Folding stays, each made of an arm and a link, stop an instrument's door at 87°. This brief is for the arm, which swings on the chamber's side. Measure from its pivot.
- Pivot: a fixed brass bush, 5.9 mm across and 4.3 mm long between its end faces. The arm turns on it with about 0.3 mm of end play.
- Elbow: 80 mm from the pivot. The link turns there on its own bush, held to the arm by an M4 screw.
- Stop: with the door at 87°, a fixed 6 mm pin stands 24 mm along the arm, its centre 11 mm to the side of the line from pivot to elbow. The arm must just touch it.
- Load: the link pulls almost square to the arm. With the door's spring broken and 20 N on its edge, that is (3.8 + 20 x 0.263) / (2 x 0.065) = 70 N.
- With the door shut, its inner face is 16.5 mm from the elbow's axis.
- Cleaned with 70% ethanol; exposed to UV.
- 600 a year, two a machine.

The arm's edge is what meets the stop, so the pin fixes its width: 2 x (11 - 3) = 16 mm. A narrower arm would let the door drop past 87°.

The rest is a flat bar with round ends, laser-cut from 4 mm stainless 304, which stands ethanol without a coating. On a 4.3 mm bush, 4 mm leaves the 0.3 mm of end play. The ends have a radius of 8 mm, so the elbow keeps 8.5 mm from the shut door.

The arm bends most at the pin, 56 mm from the elbow: 70 x 56 / (4 x 16² / 6) = 23 MPa, about a tenth of the steel's yield strength. That leaves a good reserve for someone who leans on the open door.

The pivot hole is reamed to 6 mm, 0.1 mm over the bush, because a rough laser edge would wear the brass. The elbow has an M4 thread through the full 4 mm, more than five turns, so no nut stands out behind. The bar is flat and can be turned over, so one part serves both sides.

The model, in FreeCAD:

```python
"""Stay arm."""

import FreeCAD as App
import Part
from FreeCAD import Vector

UP = Vector(0, 0, 1)
STAY_T = 4
BUSH_D = 6
STAY_ARM = 80
STAY_ARM_W = 16


def holes(shape, points, way, d, depth):
    for p in points:
        shape = shape.cut(Part.makeCylinder(d / 2, depth, p, way))
    return shape


def slot(a, b, width):
    """A round-ended slot along x, from centre to centre."""
    r = width / 2
    side = Vector(0, r, 0)
    end = Vector(r, 0, 0)
    return Part.Face(Part.Wire([
        Part.makeLine(a - side, b - side),
        Part.Arc(b - side, b + end, b + side).toShape(),
        Part.makeLine(b + side, a + side),
        Part.Arc(a + side, a - end, a - side).toShape(),
    ]))


length = STAY_ARM
width = STAY_ARM_W
far_hole = 4

bar = slot(Vector(0, 0, 0), Vector(length, 0, 0), width).extrude(UP * STAY_T)
bar = holes(bar, [Vector(0, 0, 0)], UP, BUSH_D, STAY_T)
bar = holes(bar, [Vector(length, 0, 0)], UP, far_hole, STAY_T)

result = bar
Part.show(result)
```
